On the drive shaft of a small wire feeder, a roll and two ball bearings are clamped in a row by one M4 screw. A distance piece is needed in two places: between roll and first bearing, and between the bearings.

- Shaft: 8 mm, up to 8.005 mm on the bearing seats.
- Distance to keep, in both places: 3 mm.
- Bearings 8 x 19 x 6 mm: the inner ring's face reaches to a diameter of about 11.5 mm, and the outer ring must stay clear of the piece.
- Roll: its flat face starts at a diameter of 9 mm, and a keyway 2 mm wide cuts into it as far as 5 mm from the axis.
- Clamping force: take 3 kN.
- The shaft turns at 300 rpm, both ways, among aluminium dust.
- 800 a year.

Both places want the same 3 mm, so one ring serves twice. It is turned and parted from stainless 303 bar, which needs no plating against rust.

The outside is 11 mm, just inside the 11.5 mm of the inner ring's face. Beyond that a ring would rub on the shield. The 8.1 mm bore slides over the bearing seats with about 0.1 mm to spare, since the bearings centre the shaft and the spacer only has to keep distance.

All four edges are broken by 0.3 mm, so no burr tilts a bearing. That leaves a face from 8.7 to 10.4 mm, or 25.5 mm². Against a bearing it carries about 118 MPa under 3 kN. Against the roll, whose face starts at 9 mm and is cut by the keyway, only about 20.3 mm² bear. There it is about 148 MPa, roughly 60% of what the steel bears before it yields.

CAD program (CadQuery, mm):

```python
"""Shaft spacer."""

import cadquery as cq

BREAK = 0.3
SPACER_D, SPACER_L, SPACER_BORE = 11, 3, 8.1

result = (
    cq.Workplane("XY")
    .circle(SPACER_D / 2)
    .circle(SPACER_BORE / 2)
    .extrude(SPACER_L)
    .edges("%CIRCLE")
    .chamfer(BREAK)
)
```
